- Handle by which a user draws a scoring head forward, and turns it a quarter turn to lift the cutter.
- Datum: the turning axis, with z = 0 on the steel hub's flat top; forward is -y.
- A steel tenon stands on the hub: 16 mm along y, 9 mm wide with round ends, 9 mm high, centred at y = -2.
- An M3 thread crosses the tenon at y = -6.5, z = 4.5, opening to the left (-x).
- A 3 mm rod with a 6 mm clip comes up through the tenon on the axis, and can rise to z = 12.4.
- Loads: 100 N down and 50 N forward, both at 40 mm forward of the axis and z = 29; 3 N m of twist.
- Top no higher than z = 45.
- Bare hands, isopropanol wipes.
- 200 a year. The whole product has €1,500 for tooling.

A curved handle would normally be moulded, but a mould would use up the tooling money for 200 pieces a year. I print it in PA12 powder and mill only the socket, which has to fit.

The shape rises from a 14.5 mm wide base and sweeps forward into an arm for the fingers, reaching 67 mm out and 29 mm up. Under 100 N at 40 mm the arm is most stressed about 23 mm forward, where it is 14 mm wide and 9.6 mm deep: 1,700 N mm gives about 9 MPa, a fifth of what PA12 stands. The 50 N pull acts about 5 mm above the middle of that section; it adds 240 N mm and brings the stress to about 11 MPa, still under a quarter.

The socket has 0.04 mm of play on the tenon, which takes the twist, and leaves about 2.5 mm of wall on each side, or 1.5 mm under the screw's head. One M3 screw from the left only keeps the grip from lifting off, so its thread is in the steel. A 7 mm well, 13 mm deep, gives the rod and its clip room to rise.

The part in build123d (millimetres):

```python
"""Grip."""

from build123d import *

TENON_W, TENON_L, TENON_H, TENON_Y = 9, 16, 9, -2  # keys the grip to the hub
WELL_D, WELL_DEPTH = 7, 13  # in the grip, with room for the rod to ride up
M3_CLEAR = 3.2
GRIP_SCREW, GRIP_SCREW_BORE = (-6, -6.5, 4.5), 6  # its head bears here, on the grip's left
GRIP_ROWS = [  # (y, z) at the throat, (y, z) at the back, width, corner radius
    ((-12.5, 0), (11, 0), 14.5, 6.5),
    ((-13, 4), (9.5, 6), 14.5, 6.5),
    ((-14.5, 9), (5.5, 14), 14, 5.5),
    ((-18, 15), (-3.5, 23), 14, 4.5),
    ((-26, 20.5), (-20, 28), 14, 3.5),
    ((-42, 22), (-41, 29), 14, 3),
    ((-56, 20.5), (-56.5, 28.5), 14, 3),
    ((-66, 17.5), (-67, 27.5), 14, 3),
]
RUN = 0.04
SLIP = 0.2
UP = (Align.CENTER, Align.CENTER, Align.MIN)


def tenon(play=0):
    return Pos(0, TENON_Y) * SlotOverall(TENON_L + play, TENON_W + play, rotation=90)


socket = tenon(RUN)
with BuildPart() as grip:
    for throat, back, width, radius in GRIP_ROWS:
        a, b = Vector(0, *throat), Vector(0, *back)
        with BuildSketch(Plane((a + b) / 2, x_dir=(1, 0, 0), z_dir=Vector(1, 0, 0).cross(b - a))):
            RectangleRounded(width, (b - a).length, radius)
    loft()
    fillet(grip.faces().sort_by(Axis.Y)[0].edges(), 2)
    extrude(socket, TENON_H + SLIP, dir=(0, 0, 1), mode=Mode.SUBTRACT)
    Hole(WELL_D / 2, WELL_DEPTH)
    with Locations(Plane(GRIP_SCREW, z_dir=(-1, 0, 0))):
        Hole(M3_CLEAR / 2, TENON_W)
        Cylinder(GRIP_SCREW_BORE / 2, TENON_W, align=UP, mode=Mode.SUBTRACT)

result = grip.part
```
